- Joins the end of a suspension spring's guide rod to a crank, and lets the rod swing.
- The crank has two coaxial eyes, each bored 22 mm and 13 mm long, with their inner faces 22.6 mm apart. They are already welded in place when this part goes in, through one eye.
- Plastic bushes then enter from outside. They have a 15 mm running bore and a 1.5 mm outer flange, and must be kept from working out.
- The M10 rod crosses midway between the eyes, square to their axis, and must be held fast lengthwise.
- Load: up to 3400 N along the rod.
- Movement: about 15° of swing, in salt water and silt.
- 400 a year.

Getting it in sets the size. A 15.875 mm square block with 1 mm corner radii measures 21.6 mm over its corners, so it just passes a 22 mm eye. The bushes then close round its journals.

Square 304 bar is sawn, and a 14.92 mm journal is turned at each end. Drawn bar has sharp corners, 22.45 mm across, which would not enter the eye, so the block's four long edges are then rounded to 1 mm. The block between the journals is 22.2 mm wide, 0.2 mm clear of each eye. Grooves 12 mm in diameter take E-clips just outside the bushes' flanges.

An M10 thread runs right through the block, 15.9 mm long, and holds the rod. It leaves the weakest section. Half of 3400 N at 17.8 mm makes 30 N m on two walls 2.9 mm thick and 15.9 mm deep, which is 123 MPa. Each bush sees 1700 / (15 x 13) = 8.7 MPa.

The model, in build123d:

```python
"""Fixed trunnion."""

from build123d import *

LOW = (Align.CENTER, Align.CENTER, Align.MIN)
JOURNAL_D = 15
EYE_FLANGE = 1.5
NEAR_CHEEK = 11.3
BOSS_L = 13
TRUNNION = 15.875
STRUT_ROD = 10


def outline(points):
    """A sketch through corners (x, y), or (x, y, radius) where one is rounded."""
    corners = [p[:2] for p in points]
    if sum(a[0] * b[1] - a[1] * b[0] for a, b in zip(corners, corners[1:] + corners[:1])) < 0:
        corners.reverse()
    with BuildSketch() as sketch:
        Polygon(*corners, align=None)
        for x, y, radius in [p for p in points if len(p) == 3]:
            fillet(sketch.vertices().sort_by_distance((x, y, 0))[0], radius)
    return sketch.sketch


def half_section(start, outside, inside=(), edge=0.5):
    """The section of a turned piece: steps (diameter, end) from start along z, with its outer corners chamfered."""
    def chain(steps):
        return [p for (d, end), begin in zip(steps, [start] + [s[1] for s in steps]) for p in ((d / 2, begin), (d / 2, end))]
    corners = [Vector(p) for p in chain(outside) + chain(inside or [(0, outside[-1][1])])[::-1]]
    points = []
    for before, here, after in zip(corners[-1:] + corners, corners, corners[1:] + corners[:1]):
        into, out = here - before, after - here
        if edge and here.X > 0 and into.cross(out).Z > 0 and min(into.length, out.length) > 2.2 * edge:
            points += [here - into.normalized() * edge, here + out.normalized() * edge]
        else:
            points.append(here)
    return Plane.XZ * outline([(p.X, p.Y) for p in points])


def groove(root, mouth, start, width):
    """Cuts a ring groove between two diameters."""
    revolve(Plane.XZ * outline([(root / 2, start), (mouth / 2, start), (mouth / 2, start + width), (root / 2, start + width)]), mode=Mode.SUBTRACT)


def holes(plane, spots, d, depth):
    """Cuts holes into the face that the plane lies on."""
    with Locations(*[plane * Pos(x, y, -depth) for x, y in spots]):
        Cylinder(d / 2, depth, align=LOW, mode=Mode.SUBTRACT)


CLIP_Z, CLIP_W = NEAR_CHEEK + BOSS_L + EYE_FLANGE + 0.15, 1.35
TRUNNION_W = 2 * NEAR_CHEEK - 0.4
bore = STRUT_ROD

with BuildPart() as part:
    with BuildSketch(Plane.XY):
        RectangleRounded(TRUNNION, TRUNNION, 1)
    extrude(amount=TRUNNION_W / 2, both=True)
    revolve(half_section(-CLIP_Z - 4, [(JOURNAL_D - 0.08, CLIP_Z + 4)]))
    for start in (-CLIP_Z - CLIP_W, CLIP_Z):
        groove(12, JOURNAL_D, start, CLIP_W)  # DIN 6799 clip 12
    holes(Plane.YZ.offset(TRUNNION / 2), [(0, 0)], bore, TRUNNION)

result = part.part
```
